Upper arm of a robot's foreleg, with the elbow's motor on board. Arm frame: origin on the shoulder axis at the chest's face; x rearward, y outward, z up.

- Shoulder: a screw with a 3 mm shoulder, 3 mm long.
- Drive: a 2 mm pin, y 0 to 3, moves level, 6 mm above the axis, from 10.6 mm ahead to 3.4 behind. It pushes with 2 N. At rest the arm is pitched 5° forward and the pin is 2.7 mm ahead.
- Elbow: a 2.95 mm sleeve at x = -6.7, z = -28, between plates at y = 5 and 11.
- Elbow slider: on a 2 × 28 mm rod at x = -2.4, y = 8, front face at x = -4.25. It must stop at z = -7.6 and -30.8.
- Motor rod: x = 1, y = 8, in rubber collars of 3 mm above and 2.5 mm below the slider. The motor's 7 mm disc sits on its upper end, at z = -4.4 to -3.2.
- Two thin leads are tied at x = 6.1, z = -1.4.
- 5 a year.

The arm is lever, bone and motor frame at once, in two planes. I mill it from both sides in one piece of 6061-T6 aluminium, so that shoulder, elbow and guide keep their places.

The lever is 2.8 mm thick, which leaves 0.2 mm of float on the shoulder screw. The pin's distance from the axis varies from 6 to 12.2 mm, so the slot's end centres lie at 5.6 and 12.4 mm. It leans 29.5° forward: 24.5° to the pin at rest, and 5° for the arm's pitch.

The bone is 5.6 mm thick, with 0.2 mm to each forearm plate. Its column ends at x = -4.4, just ahead of the slider. Two ledges reach back from it. They hold the guide and both motor collars, and their facing sides are the slider's end stops, so no separate stops are needed. The collars are glued in, since the upper one has a slip fit and the lower one's notch is open to the rear. A small post with a hooked top, behind the motor, takes the tie for the leads.

The part in build123d (millimetres):

```python
"""Right upper arm, drawn as the left one at -y and then mirrored. Here y is counted from the robot's middle, so the chest's face lies at y = 16.8."""

import math
from build123d import *

SHOULDER_ANGLE = 5
PRESS, SLIP, RUNNING, LEAD_IN = 0.02, 0.02, 0.05, 0.3
SHAFT_D = 3
SHOULDER_Y = 16.8
LEVER_T = 2.8
LEG_Y, ARM_HALF, ARM_R, ELBOW = 24.8, 2.8, 3.5, (-6.7, -28)
ELBOW_RANGE = (-39, 15)
LEVER_ANGLE = 24.5
LEVER_SLOT = (5.6, 12.4)
GUIDE_D = 2
GUIDE_L = 28
ELBOW_COLLARS = (3, 2.5)
ARM_BACK, GUIDE_X, ROD_X, LEDGE_Z = -4.4, -2.4, 1, -4.8
NOTCH_W = ELBOW_COLLARS[1] + 0.05
POST_X = (5.2, 7)
POST_TOP = 1.2
CRANK_R = 12.7
CRANK_ANGLE = -46
PUSH_LENGTH = 17.5
PUSH_X = 13.3
BLOCK_Z = (-2.4, 6.1)
SLEEVE_D = 3
Y = Vector(0, 1, 0)
Z = Vector(0, 0, 1)
BELOW = (Align.CENTER, Align.CENTER, Align.MAX)
CUT = Mode.SUBTRACT


def polar(r, angle):
    return r * math.cos(math.radians(angle)), r * math.sin(math.radians(angle))


def flank(y):
    """Sketch plane (x, z) at this y; extrudes toward the robot's left, -y."""
    return Plane.XZ.offset(-y)


def facing(point, out, x_dir=None):
    return Location(Plane(origin=point, x_dir=x_dir, z_dir=out))


def contour(*corners):
    """A polygon through (u, v) or (u, v, corner radius)."""
    with BuildSketch() as sketch:
        area = sum(a[0] * b[1] - a[1] * b[0] for a, b in zip(corners, corners[1:] + corners[:1]))
        Polygon(*[c[:2] for c in (corners if area > 0 else corners[::-1])], align=None)
        for u, v, radius in (c for c in corners if len(c) == 3):
            fillet(sketch.vertices().sort_by_distance((u, v, 0))[0], radius)
    return sketch.sketch


def wrap(*discs):
    """The outline drawn anticlockwise round discs (u, v, radius); a negative radius is a hollow."""
    tangents = []
    for a, b in zip(discs, discs[1:] + discs[:1]):
        way = Vector(b[:2]) - Vector(a[:2])
        out = way.normalized().rotate(Axis.Z, -math.degrees(math.acos((a[2] - b[2]) / way.length)))
        tangents.append((Vector(a[:2]) + out * a[2], Vector(b[:2]) + out * b[2]))
    with BuildSketch() as sketch:
        with BuildLine():
            for (start, end), (onward, _) in zip(tangents, tangents[1:] + tangents[:1]):
                Line(start, end)
                TangentArc(end, onward, tangent=end - start)
        make_face()
    return sketch.sketch


def block(xs, ys, zs, mode=Mode.ADD):
    with Locations((sum(xs) / 2, sum(ys) / 2, sum(zs) / 2)):
        Box(*[abs(b - a) for a, b in (xs, ys, zs)], mode=mode)


def drill(spots, out, d, depth):
    with Locations(*[facing(spot, out) for spot in spots]):
        Cylinder(d / 2, depth, align=BELOW, mode=CUT)


def countersink(spots, out, d, depth, mouth):
    with Locations(*[facing(spot, out) for spot in spots]):
        Cone(d / 2, mouth / 2, (mouth - d) / 2, align=BELOW, mode=CUT)
    drill(spots, out, d, depth)


def seat(spots, out, d, depth, both_ends=False):
    """A bore with a lead-in."""
    countersink(spots, out, d, depth, d + 2 * LEAD_IN)
    if both_ends:
        seat([Vector(spot) - out * depth for spot in spots], -out, d, depth)


def pin_height(elbow):
    """Of the slider block's pin, at this angle of the elbow."""
    x, z = polar(CRANK_R, CRANK_ANGLE - elbow)
    return ELBOW[1] + z + math.sqrt(PUSH_LENGTH**2 - (PUSH_X - ELBOW[0] - x) ** 2)


HIGH_STOP, LOW_STOP = (round(pin_height(angle) + z, 2) for angle, z in zip(ELBOW_RANGE, BLOCK_Z[::-1]))
ARM_FOOT = LEDGE_Z - GUIDE_L
side = 1

inner, body, lean = -SHOULDER_Y - 0.1, -LEG_Y + ARM_HALF, 90 + LEVER_ANGLE + SHOULDER_ANGLE
(x, z), (front, back) = ELBOW, POST_X
post = [(front, LEDGE_Z, 1), (front, POST_TOP, 0.5), (back + 0.6, POST_TOP, 0.5), (back + 0.6, POST_TOP - 1), (back, POST_TOP - 1.6, 1), (back, HIGH_STOP, 1.5)]
bone = contour((x - ARM_R, -2.5, ARM_R), (x + 1.4, -2.5, 1), (ARM_BACK, LEDGE_Z, 1), *post, (ARM_BACK, HIGH_STOP, 1),
               (ARM_BACK, LOW_STOP, 1), (ROD_X + 1.9, LOW_STOP), (ROD_X + 1.1, ARM_FOOT), (x - ARM_R, ARM_FOOT, 4.5))
with BuildSketch() as lever:
    add(wrap((x, -10, ARM_R), (ROD_X + 1.3, LEDGE_Z - 1.3, 1.5), (0, 0, 4), (x, -6, ARM_R)))
    SlotCenterPoint(polar(LEVER_SLOT[1] / 2, lean), polar(LEVER_SLOT[1], lean), 4.6)
    SlotCenterPoint(polar(sum(LEVER_SLOT) / 2, lean), polar(LEVER_SLOT[1], lean), GUIDE_D + RUNNING, mode=CUT)
with BuildPart() as arm:
    extrude(flank(inner) * lever.sketch, inner - body)
    extrude(flank(inner - LEVER_T) * (lever.sketch - bone), inner - LEVER_T - body, mode=CUT)
    extrude(flank(body) * bone, 2 * ARM_HALF)
    drill([(GUIDE_X, -LEG_Y, LEDGE_Z)], Z, GUIDE_D - PRESS, GUIDE_L)
    seat([(ROD_X, -LEG_Y, LEDGE_Z)], Z, ELBOW_COLLARS[0] + SLIP, LEDGE_Z - HIGH_STOP)
    block((ROD_X - NOTCH_W / 2, ROD_X + 3), (-LEG_Y - NOTCH_W / 2, -LEG_Y + NOTCH_W / 2), (ARM_FOOT, LOW_STOP), CUT)  # holds the motor's far collar
    drill([(0, inner, 0)], Y, SHAFT_D + RUNNING, LEVER_T)
    drill([(x, body, z)], Y, SLEEVE_D, 2 * ARM_HALF)
    if side > 0:
        mirror(about=Plane.XZ, mode=Mode.REPLACE)

result = arm.part
```
